Each drive wheel of a robotic mower shows a light band between its dark cap and its tyre, and this part is that band. It lies on the wheel's flat outer face. The tyre surrounds it with a bore of 170.6 mm and stands 3 mm above that face. The snap-on cap presses on it from outside with a rim between 134.5 and 140 mm across, 3.5 mm above the wheel's face. A centring collar on the cap, 125.2 mm across, passes through its middle. The wheel's face carries a moulding stub, about 4 mm wide and up to 0.5 mm high, 77 mm from the axle. Sun, grass sap and grit act on it, but no drive load. 20,000 are needed a year.

Only looks and fit count here, so the ring is moulded in white ASA, which keeps its colour outdoors without paint.

It is 3.5 mm thick, to fill the space under the cap's rim, and so stands 0.5 mm above the tyre's edge. Outside it measures 170 mm, 0.3 mm clear of the tyre all round. The bore is about 126 mm, just over the cap's collar, so collar and tyre keep it centred. The cap holds it down, so it needs no screws, clips or glue.

The wheel's moulding stub would lift a flat ring. A groove in its back, 6 mm wide and 0.8 mm deep at 77 mm radius, clears it. The groove runs all the way round, so the ring can go on at any angle. Its own gate stands on the front at 65 mm radius, in the hollow just inside the cap's rim, where nobody sees the mark. A small bevel eases the visible outer edge.

CAD program (CadQuery, mm):

```python
"""Wheel ring."""

import cadquery as cq

RING_R = 85
CAP_R = 70
RING_THICK = 3.5
RING_GROOVE = (77, 6, 0.8)                                                           # in the ring's back, over the wheel's gate (radius, width, depth)

r, wide, deep = RING_GROOVE
groove = [(r - wide / 2 - 2, 0), (r - wide / 2, deep), (r + wide / 2, deep), (r + wide / 2 + 2, 0)]
ring = (
    cq.Workplane("XZ")
    .polyline([(CAP_R - 6.9, 0), *groove, (RING_R, 0), (RING_R - 0.1, RING_THICK - 0.6), (RING_R - 0.7, RING_THICK), (CAP_R - 7, RING_THICK)])
    .close()
    .revolve(360, (0, 0, 0), (0, 1, 0))
)

result = ring
```
